A robot arm's supply cable plugs in at its base, and this piece holds and shields the connector there. It sits on a flat pad 40 mm wide, centred on a 16 mm hole 18 mm above the floor; the base is 38 mm high. Two M3 threads lie level with the hole, 15 mm to either side.

The connector insert has a flange of 19.1 × 21.1 × 1 mm that must be pressed against an O-ring round the hole, which stands 0.3 mm proud of the pad. Its body is 16.3 × 18.3 mm and reaches 8 mm out from the pad, its pins 13 mm. Nothing may stand out more than 19 mm, the limit of the robot's foot. Expect splashes and knocks; we need 3,000 a year.

The outlet has to clamp the insert evenly and guard its pins. I mould it in glass-filled nylon, which is stiff enough for a thin plate to keep pressing on the O-ring and takes knocks.

A 2.5 mm plate carries both M3 holes, 30 mm apart. It narrows to a rounded point at each screw, so it stays just inside the 40 mm pad. A rebate 1 mm deep in its back takes the insert's flange, so tightening the two screws also squeezes the seal.

The sleeve is 20 × 22 mm outside with 1.6 mm walls, which leaves 0.23 mm round the insert at the plate and, because the sleeve tapers, 0.11 mm at the front of the insert's body. It is 17 mm long: 4 mm beyond the pins and 2 mm short of the limit. Inside and outside both taper by 1° toward the free end. The wall therefore stays even, and the mould opens in one straight line, parting at the back of the plate, with no slides.

CAD program (OpenSCAD, mm):

```openscad
// Cable outlet. The pad is z = 0, with the middle of its hole at the origin; the sleeve points along +z, and +y is up on the robot.

$fn = 96;
eps = 0.01;

CLEARANCE = 3.4;  // M3
OUTLET_PLATE = [30, 29, 2.5];
OUTLET_TUBE = [20, 22, 17];
OUTLET_WALL = 1.6;
OUTLET_SCREW = 15;
INLET_FLANGE = [19.4, 21.4, 1];

wide = OUTLET_TUBE[0];
high = OUTLET_TUBE[1];
long = OUTLET_TUBE[2];

// block on z = 0 with corners of radius r, its sides leaning in by taper degrees
module rounded_block(x, y, z, r, taper = 0) {
    hull()
        for (i = [-1, 1], j = [-1, 1])
            translate([i * (x / 2 - r), j * (y / 2 - r), 0])
                cylinder(h = z, r1 = r, r2 = r - z * tan(taper));
}

module outlet_way() {
    rounded_block(wide - 2 * OUTLET_WALL, high - 2 * OUTLET_WALL, long + eps, 0.8, taper = 1);
    // rebate that clamps the connector's flange on its O-ring
    translate([0, 0, -eps])
        rounded_block(INLET_FLANGE[0], INLET_FLANGE[1], INLET_FLANGE[2] + eps, 1.5);
}

module plate() {
    x = OUTLET_PLATE[0] / 2 - 3;
    y = OUTLET_PLATE[1] / 2;
    linear_extrude(OUTLET_PLATE[2])
        offset(r = 6) offset(delta = -6)
            polygon([
                [x, y], [-x, y], [-OUTLET_SCREW - 6, 0],
                [-x, -y], [x, -y], [OUTLET_SCREW + 6, 0]
            ]);
}

difference() {
    union() {
        plate();
        rounded_block(wide, high, long, 1.5, taper = 1);
    }
    outlet_way();
    for (x = [-OUTLET_SCREW, OUTLET_SCREW])
        translate([x, 0, -eps])
            cylinder(h = OUTLET_PLATE[2] + 2 * eps, d = CLEARANCE);
}
```
